This hub joins the tyre of an indoor transport robot to a wheel reducer, whose bearings carry it. Distances are from the reducer's output face, outward positive.

- Reducer: pilot 20 mm in diameter and 5 long; six M6 threads, 14 deep, on a 50 mm circle. Behind the face its nose is 74 mm in diameter.
- Tyre: polyurethane, moulded onto the hub, 160 mm outside and 10 thick, from -15 to +17.5 mm. It must not creep round or walk off.
- Cover disc: 106 mm across, 2.5 thick, held by three M3 screws on a 34 mm circle. It hides the wheel bolts, and its outer face may reach +19 mm.
- Load: 1.7 kN on the tread, 28 N m peak torque.
- The wheel must come off from outside.
- Yearly need: 2,400.

Nearly every surface is round about one axis, so the hub is turned from 6061-T6 and then drilled on a mill.

A 16 mm web sits on the reducer's face, centred by a 20 mm bore. The six bolts pass through it in counterbores, with 9 mm of metal under the heads. The heads end at 15 mm, below the cover. At 28 N m each bolt position takes only 28 / 0.025 / 6 = 187 N, which friction under the heads can carry.

The rim is 140 mm in diameter and reaches back over the reducer's nose. It is hollowed to 124 mm, which saves weight and leaves 25 mm round the nose. Two grooves, 6 mm wide and 2 deep, keep the tyre from walking off. They are round, so by themselves they would leave the peak torque, 28 / 0.07 = 400 N at the rim's surface, to the bond alone. A straight knurl on the 9.5 mm land between them therefore keeps the tyre from creeping round: 275 teeth of 1.6 mm pitch, 0.7 deep, which the polyurethane fills. To slip, the tyre would have to shear off along the crests, over 3.14 x 140 x 9.5 = 4,180 mm2, and 400 N puts only 0.1 N/mm2 on that. The knurl is rolled on the lathe, and its wheel runs out in the grooves.

The cover lies in a recess 1.5 mm deep, so its face ends at 18.5 mm. Its M3 threads are blind, 7 deep, and stand between the bolts. Eight 4 mm holes pass through the web on a 115 mm circle.

The part in FreeCAD (millimetres):

```python
"""Wheel hub."""

import FreeCAD as App
import Part
from FreeCAD import Vector
import math

HUB_D = 140
HUB_BACK = -15
HUB_FRONT = 17.5
HUB_DRUM, HUB_BORE = 124, 20
HUB_GROOVES, HUB_GROOVE = (-9.5, 6), (6, 2)  # where they begin; width and depth. They key the tyre endways
HUB_KNURL = 275, 0.7  # teeth and depth. It keys the tyre round
CAP_D = 106
CAP_SINK = 1.5
CAP_CIRCLE = 34
CAP_THREAD_L = 7
HUB_HOLE_CIRCLE, HUB_HOLE_D, HUB_HOLES = 115, 4, 8
WHEEL_BOLT_CIRCLE, WHEEL_BOLT_SEAT = 50, 9
PITCH = {3: 0.5, 4: 0.7, 5: 0.8, 6: 1, 8: 1.25, 10: 1.5}
CLEARANCE = {3: 3.4, 4: 4.5, 5: 5.5, 6: 6.6, 8: 9}
COUNTERBORE = {5: 10, 6: 11, 8: 14}
LEAD_IN = 0.5
TAP_RUN_OUT = 3  # pitches of drilled hole under a blind thread


def tan(degrees):
    return math.tan(math.radians(degrees))


def blind_thread(d, depth):
    """The room of a blind tapped hole, from z = 0 down."""
    core = d - PITCH[d]
    bottom = depth + TAP_RUN_OUT * PITCH[d]
    return revolved((0, 0), (0, -bottom - core / 2 / tan(59)), (core / 2, -bottom), (core / 2, -depth), (d / 2, -depth), (d / 2, 0))


def revolved(*profile):
    """A solid of revolution about z from (radius, z) corners."""
    points = [Vector(r, 0, z) for r, z in profile]
    face = Part.Face(Part.makePolygon(points + points[:1]))
    return face.revolve(Vector(0, 0, 0), Vector(0, 0, 1), 360)


def polar(shape, radius, count, start=0):
    """Copies of a shape, evenly spaced on a circle about z."""
    moved = shape.translated(Vector(radius, 0, 0))
    return [moved.rotated(Vector(0, 0, 0), Vector(0, 0, 1), start + 360 * k / count) for k in range(count)]


def hub_blank():
    rim, drum, web, c = HUB_D / 2, HUB_DRUM / 2, HUB_FRONT - CAP_SINK, LEAD_IN
    return revolved(
        (HUB_BORE / 2 + c, 0), (drum, 0), (drum, HUB_BACK), (rim, HUB_BACK), (rim, HUB_FRONT),
        (CAP_D / 2 + 0.5, HUB_FRONT), (CAP_D / 2 + 0.5, web), (HUB_BORE / 2, web), (HUB_BORE / 2, c),
    )  # fmt: skip


def hub_grooves():
    width, depth = HUB_GROOVE
    return [ring(HUB_D - 2 * depth, HUB_D + 2, width).translated(Vector(0, 0, z)) for z in HUB_GROOVES]


def hub_knurl():
    """What the straight knurl takes from the land between the grooves: 90 degree notches, with a narrow flat left on each crest."""
    teeth, depth = HUB_KNURL
    r = HUB_D / 2
    start, end = HUB_GROOVES[0] + HUB_GROOVE[0] - 1, HUB_GROOVES[1] + 1  # it runs out in both grooves
    radii = r - depth, r - depth + math.pi * r / teeth
    corners = [Vector(radii[k % 2] * math.cos(math.pi * k / teeth), radii[k % 2] * math.sin(math.pi * k / teeth), start) for k in range(2 * teeth)]
    toothed = Part.Face(Part.makePolygon(corners + corners[:1])).extrude(Vector(0, 0, end - start))
    return Part.makeCylinder(r + 1, end - start, Vector(0, 0, start)).cut(toothed)


def make_wheel_hub():
    web = HUB_FRONT - CAP_SINK
    hub = hub_blank()
    for groove in hub_grooves():
        hub = hub.cut(groove)

    bolt = Part.makeCylinder(CLEARANCE[6] / 2, web + 2, Vector(0, 0, -1))
    head = Part.makeCylinder(COUNTERBORE[6] / 2, web + 1 - WHEEL_BOLT_SEAT, Vector(0, 0, WHEEL_BOLT_SEAT))
    thread = blind_thread(3, CAP_THREAD_L).translated(Vector(0, 0, web))
    hole = Part.makeCylinder(HUB_HOLE_D / 2, HUB_FRONT + 2, Vector(0, 0, -1))
    holes = polar(bolt.fuse(head), WHEEL_BOLT_CIRCLE / 2, 6)
    holes += polar(thread, CAP_CIRCLE / 2, 3, 90)
    holes += polar(hole, HUB_HOLE_CIRCLE / 2, HUB_HOLES)
    for room in holes:
        hub = hub.cut(room)

    return hub.cut(hub_knurl())


def ring(bore, outside, thickness):
    return Part.makeCylinder(outside / 2, thickness).cut(Part.makeCylinder(bore / 2, thickness))


result = make_wheel_hub()
Part.show(result)
```
